- Hand grip on a folding lifting handle at the side of a rack unit; one hand lifts up to 250 N.
- The handle is a U of 7 mm stainless rod. From the pivot axis, two legs 55 mm apart (centre to centre) run 33 mm down to the crossbar, with 10 mm bend radii.
- Folded, the rod's centre lies 5.2 mm inside the unit's outer side face, and 5.3 mm from the floor of the recess behind. Nothing may stand past the outer face, as the unit slides between rack posts.
- Swung out, the legs stop against a steel edge about 4.5 mm from the pivot axis.
- Must not turn or slide on the rod.
- Indoors, dry hands or gloves.
- 4,000 a year.

Bare 7 mm rod cuts into the fingers at 250 N, but the folded handle has only about 5 mm on each side of the rod's centre. A grip of 9.5 mm diameter fits with 0.45 mm to spare at the outer face. That leaves a skin of 1.25 mm, too thin for a separate sleeve that must pass the bends, so thermoplastic elastomer is moulded straight onto the bent rod.

The grip covers the crossbar, both bends and the lower part of the legs. Wrapped round two corners, it can neither turn nor slide, whatever the bond.

It ends 18 mm from the pivot axis. The legs therefore meet the steel edge with bare rod, and the soft skin is never pinched there.

The model, in CadQuery:

```python
"""Grip."""

import cadquery as cq

BAIL_D, BAIL_R, BAIL_HALF, BAIL_DROP, GRIP_D = 7, 10, 27.5, 33, 9.5
GRIP_TOP = -18

path = (
    cq.Workplane("XY")
    .moveTo(-BAIL_HALF, GRIP_TOP)
    .lineTo(-BAIL_HALF, -BAIL_DROP + BAIL_R)
    .tangentArcPoint((-BAIL_HALF + BAIL_R, -BAIL_DROP), relative=False)
    .lineTo(BAIL_HALF - BAIL_R, -BAIL_DROP)
    .tangentArcPoint((BAIL_HALF, -BAIL_DROP + BAIL_R), relative=False)
    .lineTo(BAIL_HALF, GRIP_TOP)
    .wire()
)

grip = (
    cq.Workplane("XZ", origin=(-BAIL_HALF, GRIP_TOP, 0))
    .circle(GRIP_D / 2)
    .circle(BAIL_D / 2)
    .sweep(path)
)

result = grip
```
